Behind a robot's mouth, one part has to carry the jaw drive, the lip's front plate and the front screws of both cheeks. The datum is the underside of the head frame above it, over the neck's axis, with y to the back. The frame lies on the part from y -50 to -38, brings M4 screws at x ±16 and ±41, y -45, and has a key 6 mm wide and 1.4 mm deep in the middle; another part begins at y -37.8. The jaw's sheet saddle hangs below, with four M2.5 nuts on a 16 mm circle round y -64, the first at 67.5° from x, and twists with up to 2.5 N m about x. The lip plate's back is at y -83, with M4 screws at x ±14.3, z 3.6; the cheeks' inner faces are at y -64.8, with M4 screws at x ±39.3, z -1.5. Ten heads are built a year.

Three neighbours in three planes hang on one frame, so I join them with a flat T-shaped bar and let bosses reach the screws that lie across it. It is printed in PETG on its underside, with supports for the lying holes.

- **Bar:** 6.2 mm thick. It is 94 mm wide under frame and cheeks, and 36 mm toward the lip plate. Even if only the middle 36 mm takes the jaw's 2.5 N m, it sees 2500 / (36 × 6.2² / 6) = 11 MPa.
- **Cheek bosses:** 9 mm across, so at z -1.5 they end just above the underside and the print lies flat.
- **Plate bosses:** 9.2 mm, tied to the bar by small blocks because their screws lie above it.
- **Threads:** melted-in M4 inserts, which bear repeated opening better than threads in plastic.
- **Jaw holes:** 2.9 mm, right through, so the screws go in from above into the saddle's nuts.
- **Key slot:** 0.2 mm of play a side centres the bar on the frame.

The model, in CadQuery:

```python
"""Face bar. Carries the jaw servo, the lip plate and the cheeks' front screws."""

import cadquery as cq

SLIP = 0.2  # play a side where a print takes another piece
LEAD = 0.3  # lead-in chamfer
CLEAR = {2: 2.4, 2.5: 2.9, 3: 3.4, 4: 4.5}  # screw holes in prints and folded sheet
INSERT_L = {2: 4, 2.5: 4, 3: 4, 4: 6}  # lengths; heat-set into their catalogue hole of d + 1, the knurl being about 0.5 larger
HORN_CIRCLE = 16
DECK_T, DECK_SPLIT = 6.2, -38
FRAME_YS = (-50, -26)
FRAME_SCREW_XS, FRAME_SCREW_YS = (-41, -16, 16, 41), (-45, -31)
KEY_W, KEY_H = 6, 1.4
JAW_Y = -64
PATTERN_TURN = 22.5
PLATE_Y = -83
PLATE_SCREW = (14.3, 3.6)
PLATE_EAR = 9.6
SHELL_WALL = 2.2
CHEEK_FRONT = -67
CHEEK_SCREW = (39.3, -1.5)


def both(*half):
    """The corners of a symmetric outline, from those of its right half."""
    return [*half, *((-u, v) for u, v in half[::-1])]


def rods(d, y, screw, length):
    """A pair of cylinders along +Y from y, one on each side."""
    return (
        cq.Workplane("XZ", origin=(0, y, 0))
        .pushPoints(both(screw))
        .circle(d / 2)
        .extrude(-length)
    )


cheek = CHEEK_FRONT + SHELL_WALL
side = CHEEK_SCREW[0] + 7.5
insert_d, insert_depth = 4 + 1, INSERT_L[4] + 2

# deck
body = (
    cq.Workplane("XY")
    .polyline(both((18, PLATE_Y), (18, cheek + 2), (side, cheek + 2), (side, DECK_SPLIT - SLIP)))
    .close()
    .extrude(-DECK_T)
)
body = (
    body.edges("|Z")
    .edges(cq.selectors.BoxSelector((-19, cheek + 1, -DECK_T), (19, cheek + 3, 0)))
    .fillet(3)
)
body = body.edges("|Z").edges("<X or >X").fillet(2)

# screw bosses for the lip plate and the cheeks
ear_inner = PLATE_SCREW[0] - 4.2
ear_feet = (
    cq.Workplane("XZ", origin=(0, PLATE_Y, 0))
    .pushPoints(both(((ear_inner + 18) / 2, 1.2)))
    .rect(18 - ear_inner, 2.4)
    .extrude(-11)
)
body = (
    body.union(rods(PLATE_EAR - 0.4, PLATE_Y, PLATE_SCREW, 11))
    .union(ear_feet)
    .union(rods(9, cheek, CHEEK_SCREW, 11))
    .cut(rods(insert_d, PLATE_Y, PLATE_SCREW, insert_depth))
    .cut(rods(insert_d, cheek, CHEEK_SCREW, insert_depth))
)

# keyway
key_back = FRAME_YS[0] - SLIP
keyway = cq.Workplane("XY").box(
    KEY_W + 2 * SLIP, DECK_SPLIT - key_back, KEY_H + SLIP, centered=(True, False, False)
).translate((0, key_back, -KEY_H - SLIP))
body = body.cut(keyway)

# frame screws
body = (
    body.copyWorkplane(cq.Workplane("XY"))
    .pushPoints([(x, FRAME_SCREW_YS[0]) for x in FRAME_SCREW_XS])
    .hole(insert_d, insert_depth)
)

# jaw servo's horn screws
result = (
    body.copyWorkplane(cq.Workplane("XY", origin=(0, JAW_Y, 0)))
    .polarArray(HORN_CIRCLE / 2, 45 + PATTERN_TURN, 360, 4)
    .cskHole(CLEAR[2.5], CLEAR[2.5] + 2 * LEAD, 90)
)
```
